One person, without tools, must lock a drone's folding arm in its flight position with this screw. Heights are from the top of the arm's tongue.
- It runs upright in an M8 x 1.25 thread from 2.5 to 11 mm; the block around the thread ends at 11 mm.
- The tongue has a 60° conical seat, 7.6 mm wide at the top and 4 mm deep, where it runs into a 3 mm drain hole that leaves the screw's tip free. With the arm on its stop, the seat's axis lies 0.5 mm outboard of the screw's.
- The screw must pull the arm onto its stop even if the seat is 2 mm further out.
- A hand's 100 N on the arm's tip pushes sideways on the screw with 2.1 kN.
- A nylon-tipped set screw rubs on the thread at 7 mm.
- Outdoors near the sea. 160 a year.

The end is a 60° cone like its seat. Its tip is 2 mm across, so it still enters when the seat is 2.3 mm too far out, and then wedges the tongue inward. The 0.5 mm offset keeps it pressing towards the stop.

The sideways 2.1 kN acts roughly 4 mm below the thread's mouth. On the thread's core that bends to about 2,100 x 4 / 27 = 310 MPa, too much for soft stainless bar. Quenched and tempered 42CrMo4 bears over twice that. It is nickel-plated against salt.

The knob is 18 mm across its knurl and 6 mm high. A smooth nickel-plated rim would leave wet fingers only friction to turn it by, so the rim has a straight knurl of 0.8 mm pitch: 71 grooves, 0.3 mm deep, which run out in the knob's chamfers. Its underside stays 3 mm above the block, so the screw always tightens on its cone and never on the knob. A relief under the knob gives the threading tool its run-out. Screw and knob are turned in one piece from bar.

CAD program (FreeCAD, mm):

```python
"""Lock screw."""

import math
import FreeCAD as App
import Part
from FreeCAD import Vector

LOCK_M = 8
LOCK_L = 14
LOCK_RELIEF = 2.65
CONE_ANGLE = 60
CONE_SEAT = 7.6
CONE_SHIFT = 0.5
CONE_L = 4
KNOB_D = 18
KNOB_H = 6
KNURL_PITCH = 0.8
KNURL_DEPTH = 0.3
KNURLS = round(math.pi * KNOB_D / KNURL_PITCH)
CONE_SLOPE = math.tan(math.radians(CONE_ANGLE / 2))


def lock_screw_profile():
    """(radius, z) from the knob's top to the cone's tip; z = 0 level with the tongue's top."""
    cone, root, top = CONE_SEAT / 2 - CONE_SHIFT, LOCK_M / 2 - 0.8, LOCK_L + KNOB_H
    return [(KNOB_D / 2 - 0.8, top), (KNOB_D / 2, top - 0.8), (KNOB_D / 2, LOCK_L + 0.5), (KNOB_D / 2 - 0.5, LOCK_L), (root, LOCK_L), (root, LOCK_L - LOCK_RELIEF),
            (LOCK_M / 2, LOCK_L - LOCK_RELIEF), (LOCK_M / 2, (LOCK_M / 2 - cone) / CONE_SLOPE), (cone - CONE_L * CONE_SLOPE, -CONE_L)]


profile = lock_screw_profile()

points = [(0, profile[-1][1]), *reversed(profile), (0, profile[0][1])]
points.append(points[0])
face = Part.Face(Part.makePolygon([Vector(r, 0, z) for r, z in points]))
body = face.revolve(Vector(0, 0, 0), Vector(0, 0, 1), 360)
body.rotate(Vector(0, 0, 0), Vector(0, 0, 1), 150 / KNURLS)  # puts the seam inside a groove

r = KNOB_D / 2
diamond = Part.makePolygon([
    Vector(r - KNURL_DEPTH, 0, LOCK_L),
    Vector(r, -KNURL_DEPTH, LOCK_L),
    Vector(r + KNURL_DEPTH, 0, LOCK_L),
    Vector(r, KNURL_DEPTH, LOCK_L),
    Vector(r - KNURL_DEPTH, 0, LOCK_L),
])
groove = Part.Face(diamond).extrude(Vector(0, 0, KNOB_H))
grooves = [groove.rotated(Vector(0, 0, 0), Vector(0, 0, 1), (180 + 360 * i) / KNURLS) for i in range(KNURLS)]

result = body.cut(grooves)  # straight knurl, which runs out in the knob's chamfers
Part.show(result)
```
